Design the inner half of a drone's left aileron, 40 a year. Start from the hinge line at the inboard end of the wing's cut-out: a 3 mm carbon pin runs along it, and the flap turns ±20° in polymer bushes 4.5 mm across and 3 mm long. A fixed bearing arm occupies 283 to 289 mm, and the outer half of the aileron is bonded on at 290 mm. The wing is 17 mm deep at the hinge line inboard and 15 mm at 290 mm; its trailing edge lies 65 and 58 mm aft. A 2 mm pushrod in a brass bush, 3 mm across and 2.4 mm long, acts 245 mm out and 17 mm below the hinge, with up to 47 N when the servo stalls.

The flap has to be light, stiff in twist and free on a long thin pin. A hollow PA12 shell, sintered in one piece with its horn, avoids a glued joint between horn and skin. The outer half is still driven through its bonded seam at 290 mm.

Skin is 0.9 mm, with 1 mm ribs about 80, 160 and 282 mm out. The front is a round nose centred on the hinge, so the gap to the wing stays even through ±20°. Bushes sit at both ends; between them the pin has a 3.4 mm bore and does not rub.

The horn is 2.4 mm thick. At its eye, 47 N over (6 - 3.2) × 2.4 mm² gives 7 MPa. It widens towards the skin and joins a solid rib there.

The nose is cut away from 282.6 mm for the fixed bearing arm. A 4 mm peg lines up the outer half for bonding, and a 4.5 mm passage through the ribs lets powder out.

The part in build123d (millimetres):

```python
"""Aileron inner left. x runs outboard from the drone's centreline, y aft from its nose, z up; the hinge line's inboard end lies at (560, 772, 260.5)."""

from functools import cache
from math import exp, sqrt
from build123d import *

SKIN = 0.9
RIB = 1.0
SLIDE = 0.4
HALF_SPAN, WING_Z = 1200, 252
WING_NOSE, WING_TAIL, TRAILING_EDGE = (532, 626), (850, 822), 1.0  # y at the centreline and at the tip
FOIL_UPPER = [(0, 3.5), (0.5, 4.7), (1.25, 5.45), (2.5, 6.5), (5, 7.9), (10, 9.6), (15, 10.7), (20, 11.35), (30, 11.7), (40, 11.4),
              (50, 10.5), (60, 9.15), (70, 7.35), (80, 5.2), (90, 2.75), (96, 1.15), (100, 0)]
FOIL_LOWER = [(0.5, 2.45), (1.25, 1.93), (2.5, 1.47), (5, 0.93), (10, 0.42), (15, 0.15), (22, 0)]
PANEL_SEAM = 375
FAIRING, FAIRING_X, FAIRING_FADE = 20, 90, (11, 6)  # root blend: depth, place, and how fast it fades along span and chord
BONDED_SEAMS = ROOT_SEAM, AILERON_IN, MID_SEAM, AILERON_OUT = 210, 560, 850, 1140
AILERON_Y = 772
HINGE_D = 3
HINGE_REACH = 9
END_GAP = 1.5
HINGE_BUSH, HORN_BUSH = (3.15, 4.5, 3), (2.05, 3)  # bore, outside, length
AILERON_PLAY = 4  # beyond its pin's end: the wing's nylon shrinks along the spar in frost
SERVO_Y = -45
ARM = 17
ARM_THICK = 2.4
AILERON_HORN = 245
AILERON_PIN = PANEL_SEAM - AILERON_IN + 1
CUT, KEEP = Mode.SUBTRACT, Mode.INTERSECT
X = Vector(1, 0, 0)
Z = Vector(0, 0, 1)
ON_BASE = (Align.CENTER, Align.CENTER, Align.MIN)
WIDE = (-2000, 2000)


def block(x, y, z, mode=Mode.ADD, at=Location()):
    """A box between two x, two y and two z."""
    with Locations(at * Pos(min(x), min(y), min(z))):
        Box(abs(x[1] - x[0]), abs(y[1] - y[0]), abs(z[1] - z[0]), align=Align.MIN, mode=mode)


def rounds(starts, way, d, length, mode=Mode.ADD, at=Location()):
    """Pins, bosses or holes, one from each start."""
    with Locations(*[at * Plane(tuple(start), z_dir=way).location for start in starts]):
        Cylinder(d / 2, length, align=ON_BASE, mode=mode)


def about(middle, size):
    return middle - size / 2, middle + size / 2


def between(ends, share):
    return ends[0] + (ends[1] - ends[0]) * share


def facing(point, way):
    return Plane(tuple(point), z_dir=way).location


def foil(points, steps, inset, heel=None):
    """A closed section from points that run from the upper trailing edge round the nose, then straight to heel; inset gives the room inside."""
    if inset:
        line = Edge.make_spline(points, parameters=steps)
        points = [p + X.cross(line.tangent_at(p)) * inset for p in points]
        keep = slice(1, None if heel else -1)
        points, steps = points[keep], steps[keep]
        heel = heel and Vector(heel.X, points[0].Y, points[-1].Z)
    rim = [points[-1], heel, points[0]] if heel else [points[-1], points[0]]
    return Wire([Edge.make_spline(points, parameters=steps), *map(Edge.make_line, rim, rim[1:])])


def wing_nose(x):
    return between(WING_NOSE, x / HALF_SPAN)


def wing_chord(x):
    return between(WING_TAIL, x / HALF_SPAN) - wing_nose(x)


def wing_depth(x, y):
    at = 100 * (y - wing_nose(x)) / wing_chord(x)
    a, b = next((a, b) for a, b in zip(FOIL_UPPER, FOIL_UPPER[1:]) if b[0] >= at)
    return (between((a[1], b[1]), (at - a[0]) / (b[0] - a[0])) * wing_chord(x) + TRAILING_EDGE * at) / 100


def wing_section(x, inset=0.0, slim=1.0, faired=False):
    """The wing's section at x; slim draws it in toward its chord line, at the tip; faired swells its nose into the pod."""
    short = 2.5 * (1 - slim)
    nose, chord = wing_nose(x) + short, wing_chord(x) - 2 * short

    def point(s, h, edge=0.0):
        return Vector(x, nose + chord * s / 100, WING_Z + (chord * between((FOIL_UPPER[0][1] * (1 - s / 100), h), slim) + edge * s) / 100)

    points = [point(s, h, TRAILING_EDGE) for s, h in reversed(FOIL_UPPER)] + [point(s, h) for s, h in FOIL_LOWER]
    steps = [-sqrt(s) for s, _ in reversed(FOIL_UPPER)] + [sqrt(s) for s, _ in FOIL_LOWER]
    if faired:
        line = Edge.make_spline(points, parameters=steps)
        swells = [FAIRING * (1 - max(step / steps[-1], 0) ** 2) / (1 + exp((x - FAIRING_X) / FAIRING_FADE[0] + step ** 2 / FAIRING_FADE[1]))
                  for step in steps]
        points = [p - X.cross(line.tangent_at(p)) * swell for p, swell in zip(points, swells)]
    return foil(points, steps, inset, heel=point(100, 0))


def wing_body(x0, x1, inset=0.0):
    if x0 < FAIRING_X:
        return Solid.make_loft([wing_section(between((x0, x1), k / 14), inset, faired=True) for k in range(15)])
    return Solid.make_loft([wing_section(x0, inset), wing_section(x1, inset)], ruled=True)


class Hinge:
    """A hinge line, the half thicknesses of the section at its ends, where on it the horn stands and the pin begins, and the pin's end play."""

    def __init__(self, start, end, halves, lips, horn, first, play=0):
        way = (end - start).normalized()
        self.place = Plane(start, x_dir=way, z_dir=Z - way * way.Z).location
        self.length, self.halves, self.lips, self.first, self.play = (end - start).length, halves, lips, first, play
        self.horn = self.place * Pos(horn, 0, 0)
        self.servo = self.horn * Pos(0, SERVO_Y, 0)

    def zone(self, grow=0.0, cove=False):
        """The round nose and all behind it; a cove has lips that end short of the hinge."""
        upper, lower = self.lips if cove else (0, 0)
        ends = (-20, self.length + 20)
        with BuildPart() as zone:
            with Locations(Plane.YZ.offset(ends[0])):
                Cone(*[between(self.halves, x / self.length) + 0.3 + grow for x in ends], ends[1] - ends[0], align=ON_BASE)
            block(ends, (-upper, 100), (0, 30))
            block(ends, (-lower, 100), (-30, 0))
        return zone.part.moved(self.place)

    def bore(self):
        """Clear of the pin, which bears only in its bushes."""
        rounds([(self.first, 0, 0)], X, HINGE_D + SLIDE, self.length + HINGE_REACH + self.play - self.first, CUT, self.place)

    def bush(self, along, way):
        """Place of a bush whose mouth lies at along; z points into its seat."""
        return self.place * facing((along, 0, 0), X * way)

    def pin_place(self):
        return self.place * facing((self.first + SLIDE / 2, 0, 0), X)


AILERON_HALVES = [wing_depth(x, AILERON_Y) / 2 for x in (AILERON_IN, AILERON_OUT)]
AILERON = Hinge(*[Vector(x, AILERON_Y, WING_Z + h) for x, h in zip((AILERON_IN, AILERON_OUT), AILERON_HALVES)],
                AILERON_HALVES, (4.5, 5.7), AILERON_HORN, AILERON_PIN, AILERON_PLAY)
KNUCKLE = (MID_SEAM - 7, MID_SEAM - 1)  # the aileron's middle bearing
AILERON_BUSHES = [AILERON.bush(along, way) for along, way in (
    (0, -1), (KNUCKLE[1] - AILERON_IN, -1), (AILERON.length, 1),
    (END_GAP, 1), (KNUCKLE[0] - SLIDE - AILERON_IN, -1), (AILERON.length - END_GAP, -1))]


def bush_bosses(*places, mode=CUT):
    """As a rule taken out of the room inside."""
    with Locations(*places):
        Cylinder(HINGE_BUSH[1] / 2 + 1.25, HINGE_BUSH[2] + 1.2, align=ON_BASE, mode=mode)


def bush_seats(*places):
    with Locations(*[place * Pos(0, 0, -1.5) for place in places]):
        Cylinder(HINGE_BUSH[1] / 2 + 0.1, HINGE_BUSH[2] + 1.5, align=ON_BASE, mode=CUT)


def horn(hinge):
    with BuildSketch(Plane(hinge.horn * Plane.YZ.location)) as outline:
        Polygon((2.5, -5.5), (-2.4, 1.8 - ARM), (2.2, -2 - ARM), (24, -3.8), align=None)
        with Locations((0, -ARM)):
            Circle(3)
            Circle(HORN_BUSH[1] / 2 + 0.1, mode=CUT)
    return Solid.extrude(outline.sketch.face().moved(Pos(Plane(hinge.horn).x_dir * -ARM_THICK / 2)), Plane(hinge.horn).x_dir * ARM_THICK)


def control_surface(hinge, body, x0, x1, ribs, bushes, horned):
    """A hollow flap with ribs, and bosses for its bushes."""
    with BuildPart() as room:
        add(body(x0 + RIB, x1 - RIB, SKIN))
        add(hinge.zone(-SKIN), mode=KEEP)
        for x in ribs:
            block(about(x, RIB), WIDE, WIDE, CUT)
        bush_bosses(*bushes)
        if horned:
            block(about(0, ARM_THICK + 1), WIDE, WIDE, CUT, hinge.horn)
    with BuildPart() as flap:
        add(body(x0, x1))
        add(hinge.zone(), mode=KEEP)
        add(room.part, mode=CUT)
        if horned:
            add(horn(hinge))
        hinge.bore()
        bush_seats(*bushes)
        rounds([(-20, 11, -0.5 * (hinge is AILERON))], X, 4.5, hinge.length + 40, CUT, hinge.place)  # powder escape
    return flap.part


@cache
def make_aileron_inner_left():
    with BuildPart() as flap:
        add(control_surface(AILERON, wing_body, AILERON_IN + END_GAP, MID_SEAM, [640, 720, KNUCKLE[0] - 1], AILERON_BUSHES[3:5], horned=True))
        block((KNUCKLE[0] - SLIDE, MID_SEAM), (AILERON_Y - 12, AILERON_Y + 4.5), WIDE, CUT)
        rounds([(MID_SEAM - 0.5, AILERON_Y + 22, WING_Z + 5.5)], X, 4, 6)
    return flap.part


def way(place, axis=Z):
    return list((place * Pos(axis)).position - place.position)


result = make_aileron_inner_left()
```
